Please design the side wall for the modules of a flapping microrobot, 80 a year. Two walls, inner faces 2.48 mm apart, carry 0.5 N along the module between them.

Datum: the actuator's axis at the frame's outer end; x outward, z up, all mirrored in z. Mating sheets are 0.16 thick:
- decks, inner face z 3.87, tabs 1.0 long at x -1.9, -4.2, -6.5
- bulkheads at x -0.6 to -0.44 and -7.72 to -7.56, tabs 1.0 long at z 0 and 2.75
- ribs at x -3.05 and -5.35, z 4.03 to 4.5
- shelves, x -0.44 to 0, inner face z 1.77

Hub frames 0.24 thick, centred at z 2.45, reach out to x -8.0. Legs lap the outer face downward from (-0.68, -2.8) and (-7.6, -3.3). A brace rests on the edge at (-0.8, 4.17). The actuator, 5.8 across and live at 1925 V, works between x -7.3 and -1.4.

The actuator is more than twice as wide as the space between the walls, so it has to pass through them. A window of 6.45 × 6.9 mm lets its ends stand out on both sides and leaves a ring of material for the joints.

I laser-cut the wall from 0.16 mm phenolic laminate, which insulates beside a high-voltage actuator. Slots are 0.24 mm wide, so the frame can be squared in a jig before the glue sets, and they have round ends for the beam. Notches for ribs, shelves and hub frames are open at the edge, so those parts push in after the walls are on.

The edge rises from z = 4.05 at the front to a crown at 4.5, level with the ribs. The inner edge is hollowed to x = -7.95.

The post behind the window bends most: 0.25 N at mid-height gives 0.25 × 6.9 / 8 = 0.22 N mm, or 24 MPa beside the slot.

The model, in CadQuery:

```python
"""Side plate, drawn flat: x is the brief's x, y is the brief's z, and the thickness runs along z from the outer face at z = 0."""

import cadquery as cq

PLATE = 0.16
THICK_PLATE = 0.24
PLAY = 0.08  # in a slot of the airframe, which is squared in a jig as it is glued
CORNER = 0.08  # the beam's radius in inside corners
SLOT = PLATE + PLAY
TAB = 1.0
FRAME_L = 8.4
FRAME_H = 9.0
SHOULDER_Z = 4.05
SHOULDER_X = -8.0
CROWN_L = 2.5
HOLLOW_X = -7.95  # deepest point of the hollow inner edge
WINDOW_X, WINDOW_L, WINDOW_H = -0.9, 6.45, 6.9
LADDER_Z = 3.87  # inner face
LADDER_TOP = LADDER_Z + PLATE
BAY = 2.3
BAY_XS = [-FRAME_L / 2 + k * BAY for k in (1, 0, -1)]
RIB_XS = [-FRAME_L / 2 + k * BAY / 2 for k in (1, -1)]
FRONT_PLATE_X = -0.6  # inner face
BACK_PLATE_X = -7.56  # the face that carries the actuator
POST_TAB_ZS = (-2.75, 0, 2.75)
SHELF_Z = 1.77  # inner face
SHELF_L = -FRONT_PLATE_X - PLATE
CENTRE_Z, CENTRE_T = 2.45, THICK_PLATE
SIDES = (1, -1)

notch_h = CENTRE_T + PLAY
horn = (-FRAME_L, CENTRE_Z - notch_h / 2)
upper = [(0, SHOULDER_Z), ((CROWN_L - FRAME_L) / 2, FRAME_H / 2), (-(CROWN_L + FRAME_L) / 2, FRAME_H / 2),
         (SHOULDER_X, SHOULDER_Z), (-FRAME_L, CENTRE_Z + notch_h / 2), horn]
lower = [(x, -z) for x, z in reversed(upper)]

window = (
    cq.Workplane("XY")
    .center(WINDOW_X - WINDOW_L / 2, 0)
    .rect(WINDOW_L, WINDOW_H)
    .extrude(PLATE)
    .edges("|Z")
    .fillet(CORNER)
)
centre_notches = (
    cq.Workplane("XY")
    .pushPoints([(SHOULDER_X + CORNER - TAB / 2, side * CENTRE_Z) for side in SIDES])
    .rect(TAB, notch_h)
    .extrude(PLATE)
    .edges("|Z")
    .fillet(CORNER)
)

result = (
    cq.Workplane("XY")
    .polyline(upper)
    .threePointArc((HOLLOW_X, 0), lower[0])
    .polyline(lower)
    .close()
    .extrude(PLATE)
    .cut(window)
    # Slots for a ladder; notches for the ribs, a shelf and a centre frame
    .pushPoints([(x, side * (LADDER_Z + PLATE / 2)) for side in SIDES for x in BAY_XS])
    .slot2D(TAB + SLOT, SLOT)
    .cutBlind(PLATE)
    .pushPoints([(x, side * (LADDER_TOP + TAB / 2)) for side in SIDES for x in RIB_XS])
    .slot2D(TAB + SLOT, SLOT, 90)
    .cutBlind(PLATE)
    .pushPoints([(0, side * (SHELF_Z + PLATE / 2)) for side in SIDES])
    .slot2D(2 * SHELF_L + SLOT, SLOT)
    .cutBlind(PLATE)
    .cut(centre_notches)
    .pushPoints([(x, z) for x in (FRONT_PLATE_X + PLATE / 2, BACK_PLATE_X - PLATE / 2) for z in POST_TAB_ZS])
    .slot2D(TAB + SLOT, SLOT, 90)
    .cutBlind(PLATE)
)
```
